This part lets a robot's head nod: it straddles a servo and carries the head plate 18 mm above the nod axis, on M3 screws at ±6 mm along the axis and ±16 mm across. From the axis's middle, the servo reaches 14.5 mm to its horn and 12.5 mm to its back; it rises 10 mm, is 25 mm wide and has 6 mm corner radii. The horn drives through two 3 mm pins on a 14 mm circle. Outside, fixed cheeks stand 39 mm apart. Two trunnions, each with an M4 screw, need seats 38 ±0.05 mm apart. Beside each leg a fixed block lies behind the axis: top 6.4 mm below it, front 4.9 mm and rear edge 16.5 mm behind it. The head must stop there at 11° up and 15° down, under 100 N on a crown 152 mm above the axis. Indoors, 50 a year.

Trunnions in line matter most here, and a press brake alone does not hold ±0.05 mm. So the U is laser-cut from 4 mm S235 and bent 39 mm wide; then both outer faces are milled to 38 mm in one set-up. The legs end 3.5 mm thick and 31 mm apart, clear of the servo. M4 threads and the pins' holes follow in one jig, and the part is blackened.

The web's underside is 14 mm above the axis. The servo's rounded corner sweeps a radius of 13.6 mm, so it never touches.

Each leg has a notch at the rear whose two edges meet the block. They fall away by 3° toward the root, so contact comes only far out, 16.5 and 14 mm from the axis, where cutting and bending errors cost the least angle. At 15° the crown load has a 39 mm lever: 3.9 N m, or about 140 N on each block.

The part in CadQuery (millimetres):

```python
"""Nod yoke."""

import math
import cadquery as cq

PLATE_R = 4
HORN_PCD = 14
DRIVE_PIN = 3
TIGHT = 0.02  # interference of the drive pins in their holes
OVERRUN = 3
NOD_RANGE = (-10, 14)
LIFT_RANGE = (-5, 90)
LEG_IN = 15
LEG_T = 4
LEG_OUT = LEG_IN + LEG_T
LEG_STOCK = 0.5  # milled off each leg's outer face, so that the two trunnions stand in line and at their distance
CARRIER_FLAT = 16.5
LEVER_T = 8
LEVER_TAIL = 17
LIFT_STOPS, NOD_STOPS = (LIFT_RANGE[0] - OVERRUN, LIFT_RANGE[1] + OVERRUN), (NOD_RANGE[0] - 1, NOD_RANGE[1] + 1)
STOP_BEHIND = (LEVER_T / 2 - CARRIER_FLAT * math.sin(math.radians(LIFT_STOPS[0]))) / math.cos(math.radians(LIFT_STOPS[0]))
STOP_ASIDE = LEVER_T / 2 * math.sin(math.radians(LIFT_STOPS[1])) - LEVER_TAIL * math.cos(math.radians(LIFT_STOPS[1]))
YOKE_TOP, YOKE_HALF, YOKE_TAIL, YOKE_SCREWS = 18, 23, 16, [(x, y) for x in (-6, 6) for y in (-16, 16)]
YOKE_PINS = 45  # the slant of its drive pins
NOTCH_RELIEF = 3  # degrees by which the edges of its notch fall away from the stop block


def polar(r, *angles):
    return [(r * math.cos(math.radians(a)), r * math.sin(math.radians(a))) for a in angles]


def drive_pins(angle):
    return polar(HORN_PCD / 2, angle, angle + 180)


def turned(x, y, angle):
    c, s = math.cos(math.radians(angle)), math.sin(math.radians(angle))
    return x * c - y * s, x * s + y * c


def yoke_leg():
    """Its outline as (y, z); at the two ends of the nod the edges of its notch meet the fixed block, and only far from the axis."""
    back, forward = (-angle for angle in NOD_STOPS)
    brink, heel = turned(CARRIER_FLAT, -STOP_BEHIND, back), turned(STOP_ASIDE, 2 - YOKE_TAIL, forward)
    rise, lean = (math.tan(math.radians(angle)) for angle in (back - NOTCH_RELIEF, forward + NOTCH_RELIEF))
    on_top = lambda y: (y, brink[1] + (y - brink[0]) * rise)
    on_side = lambda z: (heel[0] - (z - heel[1]) * lean, z)
    notch = on_side(on_top(on_side(0)[0])[1] / (1 + rise * lean))
    # a corner's third number is its radius
    corners = [(-YOKE_HALF, YOKE_TOP, 0), (-YOKE_HALF, 4, 4), (-8, -YOKE_TAIL, 6), (*on_side(-YOKE_TAIL), 1.5), (*notch, 2), (*on_top(YOKE_HALF), 2),
               (YOKE_HALF, YOKE_TOP, 0)]
    leg = cq.Workplane("YZ").polyline([c[:2] for c in corners]).close().extrude(LEG_OUT, both=True)
    for y, z, r in corners:
        if r:
            leg = leg.edges("|X").edges(cq.selectors.NearestToPointSelector((0, y, z))).fillet(r)
    return leg


def yoke():
    x, top, low = LEG_OUT + LEG_STOCK, YOKE_TOP, -YOKE_TAIL - 1
    outside = (
        cq.Workplane("XY", origin=(0, 0, low))
        .box(2 * x, 2 * YOKE_HALF, top - low, centered=(True, True, False))
        .edges("|Y and >Z").fillet(PLATE_R + LEG_T)
    )
    inside = (
        cq.Workplane("XY", origin=(0, 0, low))
        .box(2 * (x - LEG_T), 2 * YOKE_HALF, top - LEG_T - low, centered=(True, True, False))
        .edges("|Y and >Z").fillet(PLATE_R)
    )
    return outside.cut(inside).intersect(yoke_leg())


trunnions = cq.Workplane("YZ").circle(4 / 2).extrude(LEG_OUT, both=True)
pins = cq.Workplane("YZ").pushPoints(drive_pins(YOKE_PINS)).circle((DRIVE_PIN - TIGHT) / 2).extrude(-LEG_OUT)
screws = cq.Workplane("XY").pushPoints(YOKE_SCREWS).circle(3 / 2).extrude(YOKE_TOP)

result = yoke().cut(trunnions).cut(pins).cut(screws)
```
